Two 6001 ball bearings carry each rotor of a spraying drone, and their inner rings have to be kept apart on the shaft. The facing sides of the rings are 10 mm apart. The shaft is ground to 12.006 mm. The inner rings are 17.1 mm across outside; anything larger would rub on the seals or the outer rings, which stand still.

It turns with the shaft at up to 4,300 rpm. In flight the rotor lifts on a clip below the lower bearing, so this piece is loaded only when the rotor is pushed down. For a hard landing allow the same 147 N as the peak lift. It must slide on by hand during assembly. Annual need: 1,200.

Length is what counts: 10 mm, with both ends square, or the inner rings are tilted on the shaft. I turn it in 6061 and part it off in the same set-up, so the bore and one face are true to each other. The parting tool leaves the other end neither flat nor square enough, so I face that to length in a soft collet, with the first face against a stop: 10 mm, and the ends parallel within 0.01 mm.

The bore is 12.1 mm, an easy slide over the 12.006 mm shaft. The outside is 15 mm, which keeps a good millimetre inside the edge of the inner rings all round, so it can't touch seals or outer rings even when it sits off centre by its play. Edges are chamfered by 0.3 mm, to clear the shaft's surface on the way on and to leave no burr at the faces. That leaves a contact ring from 12.7 to 14.4 mm, about 36 mm², and 147 N on it is 4 MPa. Steel would add weight for nothing.

The part in build123d (millimetres):

```python
"""Bearing spacer."""

import math
from build123d import *

BOND = 0.1  # play of a bonded or sliding seat, on the diameter
SHAFT_D = 12
BEARING_W = 8
BEARING_Z = (12, 30)
SPACER_D = 15


def chamfered(corners):
    """The points of an outline; a corner with a third number is cut off by that much."""
    points = []
    for before, here, after in zip(corners[-1:] + corners[:-1], corners, corners[1:] + corners[:1]):
        if len(here) == 2:
            points.append(here)
            continue
        for other in (before, after):
            run = math.dist(here[:2], other[:2])
            points.append(tuple(here[i] + (other[i] - here[i]) * here[2] / run for i in (0, 1)))
    return points


def half_section(corners, axis="Z"):
    """The sketch that is revolved about that axis, from (radius, length) corners."""
    with BuildSketch(Plane.XZ if axis == "Z" else Plane.YX) as section:
        Polygon(*chamfered(corners), align=None)
    return section.sketch


def ring(outside, bore, z0, z1):
    return [(bore / 2, z0), (outside / 2, z0), (outside / 2, z1), (bore / 2, z1)]


SPACER_SECTION = [(*corner, 0.3) for corner in ring(SPACER_D, SHAFT_D + BOND, BEARING_Z[0] + BEARING_W, BEARING_Z[1])]

with BuildPart() as spacer:
    revolve(half_section(SPACER_SECTION), Axis.Z)

result = spacer.part
```
